Two rails, one on each side, carry the covers and the sliding bellows over a measuring machine's guide. Datum: middle of the rail's length, at its outer side and underside; x inward, y along, z up; mm.

- It rests on supports with M5 threads at x 9.5, y 0, ±413 and ±773.
- End plates stand 2372 apart, and it fills the length between them.
- Cover sheets lie against the outer side, with M4 screws at y ±30 and ±600, z 25.
- The bellows slides on top at z 50.8; its edge reaches to x 18.5.
- End decks take M4 screws from above at x 28.5, y ±1113.
- A moving leg passes at x 50.
- A person may lean on it with 200 N, also at its free ends.
- The same part serves both sides; 120 a year.

The bellows needs a ledge at 50.8 mm and the supports lie at zero, so a standard 50.8 x 38.1 mm channel fits as it comes. It is sawn to 2372 mm, then drilled and tapped. Aluminium needs no coating here.

The web stands on the outside and takes the cover screws in its 4.76 mm wall. The upper flange reaches in to x 38.1, so the bellows rests on it by nearly 20 mm, and the leg still passes 12 mm away.

The M5 screws clamp the lower flange only. Each has a 9 mm access hole above it in the upper flange, through which head and key pass, so nothing stands up under the bellows.

Beyond the last support 413 mm are free. There 200 N moves the end by about 0.6 mm, with the tilt at the last support, at about 12 MPa beside the screw's holes. The holes are symmetrical about the middle, so the rail turns round for the other side.

The part in CadQuery (millimetres):

```python
"""Box rail. The origin lies at half its height, 25.4 above the brief's datum; x, y and their directions are the same."""

import cadquery as cq

CLEAR = {3: 3.4, 4: 4.5, 5: 5.5, 6: 6.6, 8: 9, 10: 11}  # ISO 273, medium
SHEET = 1.52
BOX_W = 340
COVER_L = 1199
END_T = 25
END_NOSE = 12
BOX_INSIDE, BOX_RAIL_L = BOX_W / 2 - SHEET, 2 * (COVER_L + END_NOSE - END_T)
BOX_RAIL_H, BOX_RAIL_W, BOX_RAIL_WALL, UPRIGHT, ACCESS_D = 50.8, 38.1, 4.76, 19.05, 9
UPRIGHT_Y = (-773, -413, 413, 773)
BOX_RAIL_BOLT_Y = (*UPRIGHT_Y, 0)
COVER_SCREW_Y = (30, 600)
COVER_SCREW_Z = 25
DECK_Y = 1095
DECK_SCREW = (140, 18)

BOX_RAIL_BOLTS = [(UPRIGHT / 2, y) for y in BOX_RAIL_BOLT_Y]
BOX_RAIL_DECK = [(BOX_INSIDE - DECK_SCREW[0], s * (DECK_Y + DECK_SCREW[1])) for s in (-1, 1)]
BOX_RAIL_COVER = [(s * y, COVER_SCREW_Z - BOX_RAIL_H / 2) for s in (-1, 1) for y in COVER_SCREW_Y]

channel = (
    cq.Workplane("XZ")
    .moveTo(0, -BOX_RAIL_H / 2)
    .lineTo(BOX_RAIL_W, -BOX_RAIL_H / 2)
    .lineTo(BOX_RAIL_W, -BOX_RAIL_H / 2 + BOX_RAIL_WALL)
    .lineTo(BOX_RAIL_WALL, -BOX_RAIL_H / 2 + BOX_RAIL_WALL)
    .lineTo(BOX_RAIL_WALL, BOX_RAIL_H / 2 - BOX_RAIL_WALL)
    .lineTo(BOX_RAIL_W, BOX_RAIL_H / 2 - BOX_RAIL_WALL)
    .lineTo(BOX_RAIL_W, BOX_RAIL_H / 2)
    .lineTo(0, BOX_RAIL_H / 2)
    .close()
    .extrude(BOX_RAIL_L / 2, both=True)
)

top = cq.Workplane("XY", origin=(0, 0, BOX_RAIL_H / 2))
rail = (
    channel
    .copyWorkplane(top)
    .pushPoints(BOX_RAIL_BOLTS)
    .cboreHole(CLEAR[5], ACCESS_D, BOX_RAIL_WALL, BOX_RAIL_H)
    .copyWorkplane(top)
    .pushPoints(BOX_RAIL_DECK)
    .hole(4, BOX_RAIL_WALL)
    .copyWorkplane(cq.Workplane("YZ"))
    .pushPoints(BOX_RAIL_COVER)
    .circle(4 / 2)
    .cutBlind(BOX_RAIL_WALL)
)

result = rail
```
